A portable work light weighing 0.72 kg stands on two steel tubes, and this part closes each tube end and is all that touches the floor. The tube is 25 mm wide and 12 mm high outside, with 2 mm corner radii, and is painted. The part must go on by hand, stay on when the lamp is dragged, grip smooth floors without marking them, and keep the tube clear of grit and small bumps. Outdoor use is from -10 to 40 C. With four to a lamp, 200,000 are needed a year.

Grip, and fitting without glue, both call for a soft material, so the cap is injection moulded in TPE. It is 29 x 19 mm outside and 19 mm long, which lifts the tube 3.5 mm off the floor.

The bore is 24.5 x 11.5 mm at its bottom, 0.5 mm under the tube each way, and opens slightly toward the mouth for draft. A rounded ring inside, 14 mm from the closed end, stands about 0.5 mm inside the tube's outline all round, and its grip holds the cap on; TPE is soft enough to strip off the core over it. A 0.7 mm chamfer at the mouth starts the cap on the tube.

Three grooves, 2 mm wide and 0.8 mm deep, run along both the top and the bottom, so the cap can go on either way up. They run out at the open end, along the mould's pull.

CAD program (CadQuery, mm):

```python
"""End cap."""

import math

import cadquery as cq

TUBE_W = 25
TUBE_H = 12
TUBE_R = 2
CAP_W, CAP_H, CAP_L, CAP_R, CAP_END, CAP_SEAM = 29, 19, 19, 4.2, 2.5, 2.2
GROOVE_PITCH, GROOVE_W, GROOVE_DEPTH = 6, 2, 0.8
BEAD_R, BEAD_Z = 0.5, 14  # the ring in each cap that grips the tube


def level(z):
    return cq.Workplane("XY", origin=(0, 0, z))


def grown(width, height, radius, by):
    """A rounded rectangle, larger all round."""
    return cq.Sketch().rect(width + 2 * by, height + 2 * by).vertices().fillet(radius + by)


cap = (
    level(CAP_SEAM)
    .placeSketch(grown(CAP_W, CAP_H, CAP_R, 0))
    .extrude(CAP_L - CAP_SEAM, taper=0.7)
    .faces(">Z")
    .edges()
    .fillet(0.6)
)
flare = 2 * CAP_L * math.tan(math.radians(0.7))
groove = (
    level(0)
    .rect(GROOVE_W, 2 * GROOVE_DEPTH)
    .workplane(offset=CAP_L)
    .rect(GROOVE_W + flare, 2 * GROOVE_DEPTH + flare)
    .loft(ruled=True)
)
for x in (-GROOVE_PITCH, 0, GROOVE_PITCH):
    for y in (-CAP_H / 2, CAP_H / 2):
        cap = cap.cut(groove.translate((x, y, CAP_SEAM)))

end = level(0).placeSketch(grown(CAP_W, CAP_H, CAP_R, -0.08)).extrude(CAP_SEAM)
cap = cap.union(end).faces("<Z").edges().fillet(1)

socket = (
    level(CAP_END)
    .placeSketch(grown(TUBE_W, TUBE_H, TUBE_R, -0.25))
    .extrude(CAP_L, taper=-0.6)
)
cap = cap.cut(socket)
mouth = cq.selectors.BoxSelector(
    (-TUBE_W / 2 - 0.5, -TUBE_H / 2 - 0.5, CAP_L - 1),
    (TUBE_W / 2 + 0.5, TUBE_H / 2 + 0.5, CAP_L + 1),
    boundingbox=True,
)
cap = cap.faces(">Z").edges(mouth).chamfer(0.7)

x, y, r = TUBE_W / 2 - 0.05, TUBE_H / 2 - 0.05, TUBE_R - 0.05
path = (
    level(BEAD_Z)
    .moveTo(r - x, -y)
    .hLineTo(x - r)
    .tangentArcPoint((r, r))
    .vLineTo(y - r)
    .tangentArcPoint((-r, r))
    .hLineTo(r - x)
    .tangentArcPoint((-r, -r))
    .vLineTo(r - y)
    .tangentArcPoint((r, -r))
    .close()
)
bead = (
    cq.Workplane("YZ", origin=(r - x, -y, BEAD_Z))
    .circle(BEAD_R)
    .sweep(path, transition="transformed")
)

result = cap.union(bead)
```
